In a hand clamp, this carriage turns the rotation of an upright M16 x 2 screw into a downward press. Take the screw's axis as datum. Two 12 mm guide rods stand 110 mm to its left and right, and carry flanged bronze bushes, 18 mm outside and 20 mm long including a 3 mm flange, one from above and one from below on each rod. The beams that hold the rods are 107 mm apart, and the carriage must travel 60 mm between them. A 10 mm pressing plate bolts to its front, 25 mm ahead of the axis, and takes 500 N upward at 75 mm. Ten a year, used indoors.

The height follows from the gap: 107 mm less 60 of travel and two 3 mm flanges leaves 41 mm. Each bore holds two bushes, 17 mm deep each with 7 mm between them and their flanges outside, and they resist tipping over the full height.

I mill it from a 6061 block, 270 x 45 x 41 mm. The M16 thread is cut straight into the aluminium; over 41 mm of engagement 500 N is a light load, and a separate nut would be one more piece. The bush bores are 18 mm, right through. All four mouths have a 0.5 mm x 45 degree chamfer: with a lead-in at the top alone, the bushes pressed in from below would meet a sharp edge.

The press pushes the plate's front up, which pulls its lower edge away from the carriage. The two M6 threads therefore sit low, 11 mm above the underside and 60 mm either side of the screw. With 30 mm of lever to the top edge they carry about 420 N each.

The model, in build123d:

```python
"""Clamp carriage."""

from build123d import *

X = Vector(1, 0, 0)
Z = Vector(0, 0, 1)
BOTH = (-1, 1)
CUT = Mode.SUBTRACT
PITCH = {3: 0.5, 4: 0.7, 5: 0.8, 6: 1, 8: 1.25, 10: 1.5, 12: 1.75, 16: 2}
CORE = {3: 2.5, 4: 3.3, 5: 4.2, 6: 5, 8: 6.8, 10: 8.5, 12: 10.2, 16: 14}
LEAD_IN = 0.5
TABLE = 315
STAND_TOP = 475
COLUMN_W = 50
FOOT_T = 12
STAND_LOW = TABLE + 1 + FOOT_T
BEAM_W = 40
BEAM_T = 20
GUIDE_Y = 110
LEAD = 16
SMALL_BUSH = (12, 18, 20, 24, 3)  # bore, outside, length, flange, its thickness
CLAMP_TRAVEL, CARRIAGE_L, CARRIAGE_SCREW_Y = 60, 270, 60
CARRIAGE_Z = (STAND_LOW + BEAM_T + SMALL_BUSH[4] + CLAMP_TRAVEL, STAND_TOP - BEAM_T - SMALL_BUSH[4])
CARRIAGE_SCREW_Z = 422
ON_BASE = (Align.CENTER, Align.CENTER, Align.MIN)


def about(size, middle=0):
    return middle - size / 2, middle + size / 2


def facing(point, way, x_dir=None):
    return Plane(origin=point, x_dir=x_dir, z_dir=way).location


def block(x, y, z, mode=Mode.ADD):
    with Locations((sum(x) / 2, sum(y) / 2, sum(z) / 2)):
        Box(abs(x[1] - x[0]), abs(y[1] - y[0]), abs(z[1] - z[0]), mode=mode)


def pins(d, way, points, length, mode=Mode.ADD):
    with Locations(*[facing(p, way) for p in points]):
        Cylinder(d / 2, length, align=ON_BASE, mode=mode)


def holes(d, way, points, depth, sink=0):
    """Holes from the points along way; sink is the diameter of a 90 degree countersink."""
    pins(d, way, points, depth, CUT)
    if sink:
        with Locations(*[facing(p, way) for p in points]):
            Cone(sink / 2, d / 2, (sink - d) / 2, align=ON_BASE, mode=CUT)


def seat(d, way, points, depth):
    holes(d, way, points, depth, d + 2 * LEAD_IN)


def blind_thread(size, way, points, depth):
    holes(size, way, points, depth)
    holes(CORE[size], way, points, depth + 3 * PITCH[size])


def lifted(points, z):
    return [(x, y, z) for x, y in points]


def mirrored(x, y):
    return [(x, -y), (x, y)]


FACE_X = COLUMN_W / 2

low, high = CARRIAGE_Z
with BuildPart() as carriage:
    block((-BEAM_W / 2, FACE_X), about(CARRIAGE_L), CARRIAGE_Z)
    holes(LEAD, -Z, [(0, 0, high)], high - low)
    seat(SMALL_BUSH[1], -Z, lifted(mirrored(0, GUIDE_Y), high), high - low)
    with Locations(*lifted(mirrored(0, GUIDE_Y), low)):  # lead-in for the bushes pressed in from below
        Cone(SMALL_BUSH[1] / 2 + LEAD_IN, SMALL_BUSH[1] / 2, LEAD_IN, align=ON_BASE, mode=CUT)
    blind_thread(6, -X, [(FACE_X, s * CARRIAGE_SCREW_Y, CARRIAGE_SCREW_Z) for s in BOTH], 14)

result = carriage.part
```
